Each handle of a pair of folding pliers turns on one of these pivots at its head and carries its tools on another at its tail, so a tool has four and a year's output 200,000. The part passes through a stack 16.9 mm thick, whose closest bores are 4.98 mm in the frame and 5.00 mm in the tools, pushes out a loose rod on which that stack was assembled, and receives from the far face an M3 screw that reaches 5 mm below its head and must clamp the stack. At the head pivot a 6 mm wide tang in the middle of the stack pulls with 1.7 kN against two 0.91 mm walls, whose inner faces lie 3.77 mm from the middle; there is 3.5 mm of height above the stack for a head, a T15 key fits the screw, and the joint gets wet.

The stack needs a smooth bearing that also takes a thread, hence a headed barrel. Its shank is ground to 4.97 mm, so the closest bores leave 0.01 mm of play in the frame and 0.03 in the tools. It is 16.5 mm long, 0.4 less than the stack, so the screw's head lands on the stack and clamps it.

The far end is tapped M3 for 6 mm and drilled 7.5 mm deep, more than the screw reaches. A 0.4 mm chamfer leads it through the bores behind the rod.

Half the load on each wall bends the middle by 850 x (4.2 - 1.5) = 2,300 N mm, or about 200 MPa beside the drilled hole. Soft 304 would be at its yield, so the part is 420 at 34 HRC. It is cold headed with its T15 socket, then drilled, tapped, hardened and ground. The head is 10 mm across and 2 mm high.

The part in FreeCAD (millimetres):

```python
"""Pivot barrel."""

import FreeCAD as App
import Part
from FreeCAD import Vector

TOOL_T = 1.8
WASHER_T = 0.38
TAB_T = 0.46
FRAME_T = 0.91
COVER_T = 1.21
WAVE_GAP = 0.76
LAYER, BAY = TOOL_T + TAB_T, TOOL_T + 2 * WASHER_T
FRAME_IN = (3 * LAYER + WAVE_GAP) / 2
FRAME_OUT = FRAME_IN + FRAME_T
COVER_IN = FRAME_OUT + BAY
COVER_OUT = COVER_IN + COVER_T
LOCK_BORE = 5
HEAD_D, HEAD_TOP_D, HEAD_H, HEAD_RIM = 10, 6.5, 2, 0.8
SOCKET_D, SOCKET_DEPTH = 3.35, 1.2  # hexalobular T15
BARREL_D, BARREL_L = LOCK_BORE - 0.03, 2 * COVER_OUT - 0.4  # short of the stack, so that the screw clamps it
THREAD = 3
TAPPED = 6
TAP_DRILL = 2.5
DRILLED = 7.5
BARREL_MOUTH = 3.2


def head():
    rim = Part.makeCylinder(HEAD_D / 2, HEAD_RIM)
    top = Part.makeCone(HEAD_D / 2, HEAD_TOP_D / 2, HEAD_H - HEAD_RIM, Vector(0, 0, HEAD_RIM))
    return rim.fuse(top)


def socket():
    floor = HEAD_H - SOCKET_DEPTH
    star = Part.makeCylinder(SOCKET_D / 2, SOCKET_DEPTH, Vector(0, 0, floor))
    flute = Part.makeCylinder(0.175 * SOCKET_D, SOCKET_DEPTH, Vector(0.53 * SOCKET_D, 0, floor))
    for i in range(6):
        star = star.cut(flute.rotated(Vector(0, 0, 0), Vector(0, 0, 1), 60 * i))
    upright = [e for e in star.Edges if e.BoundBox.ZLength > SOCKET_DEPTH / 2]
    star = star.makeFillet(0.06 * SOCKET_D, upright)
    return star.rotated(Vector(0, 0, 0), Vector(0, 0, 1), 30)


def shank(d, length, lead):
    body = Part.makeCylinder(d / 2, length - lead, Vector(0, 0, lead - length))
    tip = Part.makeCone(d / 2 - lead, d / 2, lead, Vector(0, 0, -length))
    return body.fuse(tip)


BARREL_LEAD = 0.4  # it pushes out the rod that the tools are stacked on

mouth_depth = (BARREL_MOUTH - THREAD) / 2
bore = Part.makeCone(BARREL_MOUTH / 2, THREAD / 2, mouth_depth, Vector(0, 0, -BARREL_L)).multiFuse(
    [
        Part.makeCylinder(THREAD / 2, TAPPED - mouth_depth, Vector(0, 0, mouth_depth - BARREL_L)),
        Part.makeCylinder(TAP_DRILL / 2, DRILLED - TAPPED, Vector(0, 0, TAPPED - BARREL_L)),
        Part.makeCone(TAP_DRILL / 2, 0, 0.3 * TAP_DRILL, Vector(0, 0, DRILLED - BARREL_L)),
    ]
)

barrel = head().fuse(shank(BARREL_D, BARREL_L, BARREL_LEAD)).cut(socket()).cut(bore)

result = barrel
Part.show(result)
```
